A robot's long beam rests on a top plate that sticks out far beyond its pedestal. This upright web carries the plate from below on the front side; a second web behind shares the load. Datum: the pedestal's middle, at the underside of the top plate.

- The top plate is 16 mm thick, runs from x -370 to 1,240 mm, and is welded along the web's upper edge.
- The outer posts cover x -310 to -208.4 and 208.4 to 310 mm, with 8 mm corner radii. The web is welded to their front faces.
- Between those posts, screws are fitted from the front: stay within 40 mm of the top plate.

The beam presses down with 5.9 kN at x 1,216 mm, half of it on this web. 100 a year.

This is a cantilever bracket, so its depth follows the bending moment: 205 mm at the post, tapering to 91 mm at x 1,195. It is laser-cut from 6.35 mm S235 in one piece, with the taper, steps and openings in a single cut.

Two round openings, 125 and 110 mm, take out 1.1 kg. The second is the weak section. There the moment is 2.95 kN x 451 mm = 1,330 N m. With the top plate as upper flange 140 mm away, the 29 mm strip below the opening carries 9.5 kN, or 51 MPa, before local bending round the hole.

Between the posts only a 33 mm apron remains, so hands reach the screws. The steps lie at x ±216.4, where the posts' corner radii end and their flat faces begin, so the deep parts are welded to flat metal. A 45 mm heel stiffens the short end of the top plate.

The model, in FreeCAD:

```python
"""Support side, drawn lying flat.

X runs along the beam from the pedestal's middle, Y up from the underside of the top plate (the saddle), Z forward from the posts' front faces.
"""

import FreeCAD as App
import Part
from FreeCAD import Vector

PLATE_6 = 6.35
POST_W = 101.6
POST_R = 8
PEDESTAL_W = 620
SADDLE_X = (-370, 1240)
APRON_H = 33
HEEL_H = 45
SUPPORT_END = 1195
SUPPORT_ROOT_H = 205
SUPPORT_TIP_H = 91
SUPPORT_HOLES = ((507, 76, 125), (765, 62, 110))  # along the beam, under the saddle, diameter

edge = PEDESTAL_W / 2
points = [(SADDLE_X[0], 0), (SADDLE_X[0], -HEEL_H), (POST_W - edge - POST_R, -HEEL_H), (POST_W - edge - POST_R, -APRON_H), (edge - POST_W + POST_R, -APRON_H),
          (edge - POST_W + POST_R, -SUPPORT_ROOT_H), (edge, -SUPPORT_ROOT_H), (SUPPORT_END, -SUPPORT_TIP_H), (SUPPORT_END, 0)]
outline = Part.makePolygon([Vector(x, y, 0) for x, y in [*points, points[0]]])
part = Part.Face(outline).extrude(Vector(0, 0, PLATE_6))
for x, down, d in SUPPORT_HOLES:
    part = part.cut(Part.makeCylinder(d / 2, PLATE_6, Vector(x, -down, 0)))

result = part
Part.show(result)
```
